Lower half of a connector box on the back of a hand. It supports an amplifier board and passes the plug's forces to the plate below.

Datum: middle of the box's front edge, at the plate; y is negative toward the wrist. The cover above is 42 x 29 mm. The board, 38 x 25 x 1.6 mm, is centred at y = -14.5 with its underside 5 mm up. It has bare metal and wires below, and may be touched only round its fixings. These are three M1.6 studs at (±16.5, -24.5) and (0, -19.5), and two No. 2-56 studs at (±16.07, -12.5), reaching 3.4 and 4 mm below the board. Solder ends hang 0.6 mm below it.

The plate has M2 threads at (±11, -17). About fifty 0.6 mm wires enter from the front, over a width of 26 mm. A plug may be tugged with 20 N. Behind the box 0.5 mm is free. Yearly need: 10.

The board may rest only at five points, and those points must also hold threads. A tray milled from 6061 aluminium gives both in one piece, and at ten a year needs no tool.

It is 42 x 29 mm like the cover, and 5 mm high, so that the lands reach the board. Walls and floor are 1.5 mm, which leaves 3.5 mm under the board for wires and solder ends. The lands are two rear corner blocks, two side lugs 4 mm wide and a round boss of 3.6 mm. All are threaded through their full 5 mm, more than the studs' 3.4 and 4 mm. The No. 2-56 studs therefore carry the plug's pull into the base and not into the board.

Two 2.2 mm holes take M2 screws into the plate. Their 2 mm heads end 1.5 mm below the board. The front wall is cut down by 3 mm over 26 mm for the wires.

The model, in build123d:

```python
"""Box base. A tray under the amplifier board; the wires come in over its front wall."""

from build123d import *

HANGING = (Align.CENTER, Align.CENTER, Align.MAX)
BOX_W = 42
BOX_L = 29
BOX_WALL = 1.5
BOX_R = 1
BOX_BASE_H = 5
BOX_FLOOR = 1.5
BOX_POSTS = [(-16.5, -24.5), (0, -19.5), (16.5, -24.5)]
BOX_SCREWS = [(-11, -17), (11, -17)]
BOX_LEDGE, BOX_LUG_W, BOX_BOSS_D = (4.5, 4.75), 4, 3.6  # all that the board lies on: under the outer posts, the jack posts and the middle post
WIRE_WAY_W, WIRE_WAY_H = 26, 3
PLUG_Y = -12.5
PLUG_JACKS = 32.13
JACK_D = 2.18
JACKS = [(side * PLUG_JACKS / 2, PLUG_Y) for side in (-1, 1)]

inner_w, inner_l = BOX_W - 2 * BOX_WALL, BOX_L - 2 * BOX_WALL
with BuildPart() as base:
    with BuildSketch():
        with Locations((0, -BOX_L / 2)):
            RectangleRounded(BOX_W, BOX_L, BOX_R)
    extrude(amount=BOX_BASE_H)
    with BuildSketch(Plane.XY.offset(BOX_FLOOR)) as room:
        with Locations((0, -BOX_L / 2)):
            Rectangle(inner_w, inner_l)
        with Locations((0, BOX_WALL - BOX_L)), GridLocations(inner_w, 1, 2, 1):
            Rectangle(2 * BOX_LEDGE[0], 2 * BOX_LEDGE[1], mode=Mode.SUBTRACT)
        with Locations((0, PLUG_Y)), GridLocations(inner_w, 1, 2, 1):
            Rectangle(inner_w - PLUG_JACKS + BOX_LUG_W, BOX_LUG_W, mode=Mode.SUBTRACT)
        fillet(room.vertices(), 1.8)
        with Locations(BOX_POSTS[1]):
            Circle(BOX_BOSS_D / 2, mode=Mode.SUBTRACT)
    extrude(amount=BOX_BASE_H, mode=Mode.SUBTRACT)
    with Locations((0, 0, BOX_BASE_H)):
        Box(WIRE_WAY_W, 4 * BOX_WALL, WIRE_WAY_H, align=HANGING, mode=Mode.SUBTRACT)
    with Locations(BOX_POSTS):
        Hole(1.6 / 2)  # M1.6
    with Locations(JACKS):
        Hole(JACK_D / 2)  # No. 2-56
    with Locations(BOX_SCREWS):
        Hole(2.2 / 2)

result = base.part
```
